An energy chain brings tubes and wires to the load port's lift, which travels 375 mm. We need the bracket that carries the chain's moving end and leads the lines on to the front of the lift.

Datums: the lift saddle's front face, x from the centre line, z from the door shafts' axis. The saddle's right edge is at x 100 and 12 mm thick, with M4 threads 6 mm behind the front face at z -20 and 27. The chain's end is 28 mm wide, centred on x 138. Its back lies 27 mm behind the datum face, with countersunk M3 holes at x 133 and 143, z -26. The lines, a 14 mm bundle, need tying twice, on M3 cable tie mounts: upright 17 mm in front at z -12, and level 43 mm in front at z 37.

As the lift descends it passes a fixed bracket, whose wall is at x 155 and whose screw heads are 33.8 mm behind the datum face. The empty chain weighs 85 g. Quantity: 300 a year.

The chain's end faces forward and the saddle's edge faces sideways, so one right-angle bend joins them. The bracket is laser-cut and bent from 5052-H32 aluminium sheet.

The load is little more than the chain and its lines. The 3 mm thickness serves the threads: it gives M3 screws six turns, so chain end and tie mounts screw straight into the sheet without nuts.

The rear flange ends at x 152, flush with the chain's side, and clears the passing bracket by 3 mm. Its back lies 30 mm behind the datum face, 3.8 mm short of the screw heads.

The side wall lies flat on the saddle's edge, held by two M4 screws 47 mm apart. It runs forward to carry the tie mounts, 28 mm at the bottom and 54 mm at the top. This outline follows the lines as they rise and then turn level, and leaves 11 mm of sheet in front of each mount's screw.

The part in OpenSCAD (millimetres):

```openscad
// Loop plate. Carries the energy chain's moving end beside the saddle.

$fn = 96;
eps = 0.01;

CLEAR_4 = 4.5;
RAIL_SEAT = 1;
LIFT_GUIDE_HEIGHT = 28;
PLATE_T = 12;
SADDLE_T = 12;
SADDLE_X = 100;
LIFT_RAIL_Y = RAIL_SEAT - PLATE_T;
SADDLE_Y = LIFT_RAIL_Y - LIFT_GUIDE_HEIGHT - SADDLE_T;
SHAFT_Z = 655;
CABLE_WAY = [0, 37];
BRACKET_T = 3;
CHAIN_WIDTH = 28;
CHAIN_HEIGHT = 20;
CHAIN_RADIUS = 48;
CHAIN_X = 138;
CHAIN_Y = -82 + CHAIN_RADIUS;
CHAIN_Z = 648;  // the lift's pivot
CHAIN_END_SCREWS = [[19, -5], [19, 5]];  // along the chain, across it
LOOP_PLATE_Z = [-33, 48];
LOOP_PLATE_SCREWS = [[SADDLE_T / 2, -20], [SADDLE_T / 2, 27]];
RISING_TIE = [-17, -12];
LEVEL_TIE = [-43, CABLE_WAY[1]];
TIE_MARGIN = 11;

low = LOOP_PLATE_Z[0];
high = LOOP_PLATE_Z[1];
side = SADDLE_X + BRACKET_T;
back = CHAIN_Y + CHAIN_HEIGHT / 2 - SADDLE_Y;
end = CHAIN_X + CHAIN_WIDTH / 2;
foot = RISING_TIE[0] - TIE_MARGIN;
nose = LEVEL_TIE[0] - TIE_MARGIN;

function xy(c) = [c[0], c[1]];
function unit(v) = v / norm(v);

// The arc of radius r that replaces corner p between its neighbours a and b.
function arc(a, p, b, r) =
    let (
        u = unit(p - a),
        v = unit(b - p),
        turn = atan2(u[0] * v[1] - u[1] * v[0], u * v),
        s = sign(turn),
        start = p - u * r * tan(abs(turn) / 2),
        centre = start + s * r * [-u[1], u[0]],
        from = atan2(u[1], u[0]) - 90 * s,
        n = ceil(abs(turn) * $fn / 360)
    )
    [for (i = [0:n]) centre + r * [cos(from + turn * i / n), sin(from + turn * i / n)]];

// A face through corners [u, v] or [u, v, radius].
module rounded(corners) {
    n = len(corners);
    polygon([
        for (i = [0:n - 1])
            let (c = corners[i])
            each len(c) == 3
                ? arc(xy(corners[(i + n - 1) % n]), xy(c), xy(corners[(i + 1) % n]), c[2])
                : [c]
    ]);
}

// The bent sheet that carries the chain; it runs 1 mm into the side plate.
module bent_sheet() {
    intersection() {
        translate([0, 0, low - eps])
            linear_extrude(high - low + 2 * eps)
                rounded([
                    [side, SADDLE_T - 1],
                    [side, back, BRACKET_T],
                    [end, back],
                    [end, back + BRACKET_T],
                    [SADDLE_X, back + BRACKET_T, 2 * BRACKET_T],
                    [SADDLE_X, SADDLE_T - 1]
                ]);
        translate([0, back + BRACKET_T + 1, 0])
            rotate([90, 0, 0])
                linear_extrude(back + BRACKET_T - SADDLE_T + 3)
                    rounded([
                        [SADDLE_X - 1, low],
                        [end, low, 4],
                        [end, high, 4],
                        [SADDLE_X - 1, high]
                    ]);
    }
}

module side_plate() {
    translate([SADDLE_X, 0, 0])
        rotate([90, 0, 90])
            linear_extrude(BRACKET_T)
                rounded([
                    [foot, low, 4],
                    [SADDLE_T, low],
                    [SADDLE_T, high],
                    [nose, high, 4],
                    [nose, LEVEL_TIE[1] - TIE_MARGIN, 4],
                    [foot, 0, 10]
                ]);
}

// Holes through the side plate at points [y, z].
module side_holes(points, d) {
    for (p = points)
        translate([SADDLE_X - eps, p[0], p[1]])
            rotate([0, 90, 0])
                cylinder(d = d, h = BRACKET_T + 2 * eps);
}

module chain_holes() {
    for (p = CHAIN_END_SCREWS)
        translate([CHAIN_X + p[1], back - eps, CHAIN_Z - SHAFT_Z - p[0]])
            rotate([-90, 0, 0])
                cylinder(d = 3, h = BRACKET_T + 2 * eps);
}

difference() {
    union() {
        bent_sheet();
        side_plate();
    }
    side_holes(LOOP_PLATE_SCREWS, CLEAR_4);
    side_holes([RISING_TIE, LEVEL_TIE], 3);
    chain_holes();
}
```
